To show the tilt of a rotary table's head, a pointer fixed to the head's flat side moves along a curved scale on the foot. Its place is an M3 thread 47 mm from the tilt axis, and the scale's face is 36.8 mm from that axis, with lines 2° apart that run from 1.5 to 4.5 mm out from the head's side, every fifth one to 6.5 mm. The foot leaves 13 mm free beside the head there, coolant and chips fall on it, zero must be adjustable after assembly, and the yearly need is 1,000.

The scale faces outward from the tilt axis, while the pointer's seat is the side of the head, so the pointer needs one right-angle bend. It is laser cut from 0.8 mm stainless sheet, which stands coolant without paint. The bend's inside radius is 1 mm, more than the sheet's thickness, so it does not crack.

The upright leg stands 0.5 mm off the scale and cannot scratch it. It reaches 4 mm from the head's side (`POINTER_H`), so that the tip ends on the short lines and their last 0.5 mm shows beyond it. It narrows from 3 mm to 0.6 mm at the tip; two degrees are 1.3 mm there, so the tip covers less than half a division. A leg of 7 mm, just past the ends of the long lines, would still be 1.75 mm wide at 4.5 mm, where the short lines end, and would hide more than a whole division, with the line it points at.

A 9 mm disc with a single 3.4 mm hole sits under the screw. With the screw slack, the pointer turns about it and the tip moves sideways, which sets zero.

CAD program (CadQuery, mm):

```python
"""Pointer. The origin is the middle of the screw hole, on the head's side; z points out from the head, and the tilt axis lies at x = -47."""

from math import cos, radians, sin
import cadquery as cq

CLEAR = {3: 3.4, 4: 4.5, 6: 6.6}
SCALE_R = 36
SCALE_T = 0.8
POINTER_R, POINTER_D, POINTER_T, POINTER_W, POINTER_BEND, POINTER_H, POINTER_TIP = 47, 9, 0.8, 3, 1, 4, 0.6  # the tip leaves the ends of the scale's short lines in sight
POINTER_REACH = POINTER_R - SCALE_R - SCALE_T - 0.5


def polar(r, angle):
    return r * cos(radians(angle)), r * sin(radians(angle))


rise, w = POINTER_BEND + POINTER_T, POINTER_W / 2
x, y = polar(POINTER_D / 2, 115)
base = (
    cq.Workplane("XY")
    .circle(POINTER_D / 2)
    .extrude(POINTER_T)
    .polyline([(x, y), (rise - POINTER_REACH, w), (rise - POINTER_REACH, -w), (x, -y)])
    .close()
    .extrude(POINTER_T)
    .moveTo(0, 0)
    .circle(CLEAR[3] / 2)
    .cutThruAll()
)
bend = (
    cq.Workplane("YZ", origin=(rise - POINTER_REACH, 0, 0))
    .center(0, POINTER_T / 2)
    .rect(POINTER_W, POINTER_T)
    .revolve(90, (0, rise - POINTER_T / 2, 0), (1, rise - POINTER_T / 2, 0))
)
tip = (
    cq.Workplane("YZ", origin=(-POINTER_REACH, 0, 0))
    .polyline([(-w, rise), (w, rise), (POINTER_TIP / 2, POINTER_H), (-POINTER_TIP / 2, POINTER_H)])
    .close()
    .extrude(POINTER_T)
)

result = base.union(bend).union(tip)
```
